This is the bottom layer of a damped table top for a vibration isolation frame. Above it lies a 4 mm rubber sheet, bonded to it, and above that a thick steel plate. The layer must be stiff, so that the rubber shears when the top bends.

Datum is the middle of the top. The stack lies in an inverted pan, 1417.8 x 1157.4 mm inside. From below, the top is held on four leg caps centred at x ±587.4, y ±457.2, by M10 screws on a 194 mm square about each; they enter by 17.3 mm and must not touch the rubber. Each cap carries up to 7 kN.

Cables come up through a 70 mm port in the pan at x -495, y 90. A plastic bush, 69.8 mm outside, lines the port and reaches down into this layer. Their bracket hangs from two M8 screws at x -519 and -471, y 149.8. Forty a year.

Damping in such a stack comes from the rubber being sheared between two stiff faces, so this layer is solid steel and not a thin cover. I use 19.05 mm S235 plate. It also gives the M10 screws 17.3 mm of thread and leaves 1.7 mm before the rubber.

The plate measures 1412.4 x 1152 mm, 2.7 mm clear of the pan's walls all round, with corners rounded to 6 mm. It weighs about 243 kg. The outermost M10 threads lie 21.8 mm from its edges.

The cable hole is 72 mm, a millimetre larger all round than the port, so the bush still goes in after a shift of up to 1.1 mm in bonding. The pan's walls would allow 2.7 mm, so the hole must be lined up with the port before the glue sets. Sixteen M10 and two M8 threads are cut on a portal mill, which reaches the whole pattern in one set-up. The underside is painted, and the bonding face is masked.

CAD program (build123d, mm):

```python
"""Lower plate. The origin is the middle of its upper face, which is bonded to the rubber; z points up."""

from build123d import *

TOP_L = 1422.4
TOP_W = 1162
LOWER_PLATE_T = 19.05
CORE_L = TOP_L - 10
CORE_W = TOP_W - 10
CABLE_PORT, CABLE_PORT_D = (-495, 90), 70
GRIP_SCREW = 42
GRIP_PITCH = 48
CLIP_D = 30
CLIP_T = 1
CLIP_LINER = 1.8
CLIP_AXIS = CLIP_D / 2 + CLIP_LINER + CLIP_T
LEG_X = 587.4
LEG_Y = 457.2
FOOT_BOLT = 97
CORNERS = [(-1, -1), (1, -1), (1, 1), (-1, 1)]
SIDES = (-1, 1)
UP = (0, 0, 1)
RIGHT = (1, 0, 0)
REAR = (0, 1, 0)
BELOW = (Align.CENTER, Align.CENTER, Align.MAX)


def spot(x, y, z, way=UP, across=None):
    """A place on a face that looks along way; holes and screws run the other way."""
    return Location(Plane((x, y, z), x_dir=across or (REAR if way[0] else RIGHT), z_dir=way))


def grid(l, w):
    return [(sx * l / 2, sy * w / 2) for sx, sy in CORNERS]


def drill(places, d, depth):
    with Locations(*places):
        Cylinder(d / 2, depth, align=BELOW, mode=Mode.SUBTRACT)


CAP_BOLTS = [(x + u, y + v) for x, y in grid(2 * LEG_X, 2 * LEG_Y) for u, v in grid(2 * FOOT_BOLT, 2 * FOOT_BOLT)]
GRIP_BOLTS = [(CABLE_PORT[0] + s * GRIP_PITCH / 2, CABLE_PORT[1] + CLIP_AXIS + GRIP_SCREW) for s in SIDES]


def core_layer(t):
    with BuildPart() as layer:
        with BuildSketch():
            RectangleRounded(CORE_L, CORE_W, 6)
            with Locations(CABLE_PORT):
                Circle(CABLE_PORT_D / 2 + 1, mode=Mode.SUBTRACT)
        extrude(amount=-t)
    return layer.part


with BuildPart() as plate:
    add(core_layer(LOWER_PLATE_T))
    drill([spot(x, y, 0) for x, y in CAP_BOLTS], 10, LOWER_PLATE_T)
    drill([spot(x, y, 0) for x, y in GRIP_BOLTS], 8, LOWER_PLATE_T)

result = plate.part
```
